This skin closes the lower front of an indoor robot and must draw off forward; 200 a year. Heights are from the floor, distances ahead of the axle. The chassis inside is 417 mm wide and ends at 331 mm. It offers M4 threads on each side at 203 mm (108 high) and 232 mm (146 high). A bumper rail clamps through the skin with M4 screws 77 mm high: on each side at 155 and 238 mm, and in front 100 mm either side of centre. A 5 mm plug passes at the same height, 80 mm right of centre. On the right a 72 x 80 mm port box sits at 140 mm, 150 high. A sensor looks out through two eyes 21 mm apart, 150 high. A scanner needs the band from 208 to 252 mm high open from the front back to 126 mm. The next covers begin 252 mm up and, behind, at 71.4 mm.

This skin carries very little, but it has to be stiff to the touch and fit closely round the chassis. One strip of 1.5 mm DC01 does that, laser-cut flat with every opening and then rolled at two corners to a 50 mm outside radius. At 200 a year a mould or press tool would not pay.

It starts 64 mm above the floor. In front it stops at 208 mm, under the scanner's view. Only behind the slot do the sides rise to 251.4 mm, which leaves 0.6 mm to the cover above. The rear edge leaves a 1.2 mm seam.

The M4 holes are 5.2 mm, as rolled corners and bent chassis flanges don't line up exactly. The port opening is 74 x 82 mm, 1 mm clear all round its box. The sensor looks through two slots of 10 x 4 mm, small enough to keep fingers out. The finish is white powder.

CAD program (CadQuery, mm):

```python
"""Front cover. Draws off forward once the port box is pulled out."""

import cadquery as cq

LENGTH = 695
WIDTH = 450
SIDES = (-1, 1)
FIT_GAP = 0.6
COVER_HOLE = 5.2  # for M4, with room for the tolerance of bends and rolls
BUMPER_PROUD = 15
BUMPER_Z = 77
HALF_W, HALF_L, CORNER_R, SKIN = WIDTH / 2 - BUMPER_PROUD, LENGTH / 2 - BUMPER_PROUD, 50, 1.5
INNER_R = CORNER_R - SKIN
CORNER_X, CORNER_Y = HALF_W - CORNER_R, HALF_L - CORNER_R
SKIRT_Z = 64
SEAM_Y, SEAM_GAP = -72, 1.2
SLOT_Y, SLOT_LOW, SLOT_HIGH = -126, 208, 252
FRONT_SCREWS = [(-203, 108), (-232, 146)]
RAIL_SIDE_Y = (155, 238)
RAIL_END_X = 100
EDGE_LEAD_X = 80
EDGE_PLUG = (5, 6)
EYE_X, EYE_Z, EYE = 10.5, 150, (10, 4)
PORT_Y = -140
PORT_Z = 150
PORT_W = 72
PORT_H = 80


def front_block(r):
    """The front end of the housing up to the seam, with this radius at its corners."""
    front, back = -(CORNER_Y + r), SEAM_Y - SEAM_GAP / 2
    return (
        cq.Workplane("XY", origin=(0, (front + back) / 2, SKIRT_Z))
        .rect(2 * (CORNER_X + r), back - front)
        .extrude(SLOT_HIGH - FIT_GAP - SKIRT_Z)
        .edges("|Z")
        .edges("<Y")
        .fillet(r)
    )


scanner_slot = cq.Workplane("XY", origin=(0, SLOT_Y - LENGTH / 2, SLOT_LOW)).box(
    WIDTH, LENGTH, SLOT_HIGH - SLOT_LOW, centered=(True, True, False)
)

eyes = (
    cq.Workplane("XZ")
    .pushPoints([(side * EYE_X, EYE_Z) for side in SIDES])
    .slot2D(*EYE)
    .extrude(LENGTH / 2)
)

port = (
    cq.Workplane("YZ", origin=(0, PORT_Y, PORT_Z))
    .rect(PORT_W + 2, PORT_H + 2)
    .extrude(-WIDTH / 2)
    .edges("|X")
    .fillet(3)
)

side_holes = (
    cq.Workplane("YZ")
    .pushPoints(FRONT_SCREWS + [(-y, BUMPER_Z) for y in RAIL_SIDE_Y])
    .circle(COVER_HOLE / 2)
    .extrude(WIDTH / 2, both=True)
)

end_holes = (
    cq.Workplane("XZ")
    .pushPoints([(side * RAIL_END_X, BUMPER_Z) for side in SIDES])
    .circle(COVER_HOLE / 2)
    .extrude(LENGTH / 2)
)

# The hole by which a safety edge's plug reaches its socket.
edge_lead = (
    cq.Workplane("XZ")
    .pushPoints([(-EDGE_LEAD_X, BUMPER_Z)])
    .circle((EDGE_PLUG[0] + 1) / 2)
    .extrude(LENGTH / 2)
)

result = (
    front_block(CORNER_R)
    .cut(front_block(INNER_R))
    .cut(scanner_slot)
    .cut(eyes)
    .cut(port)
    .cut(side_holes)
    .cut(end_holes)
    .cut(edge_lead)
)
```
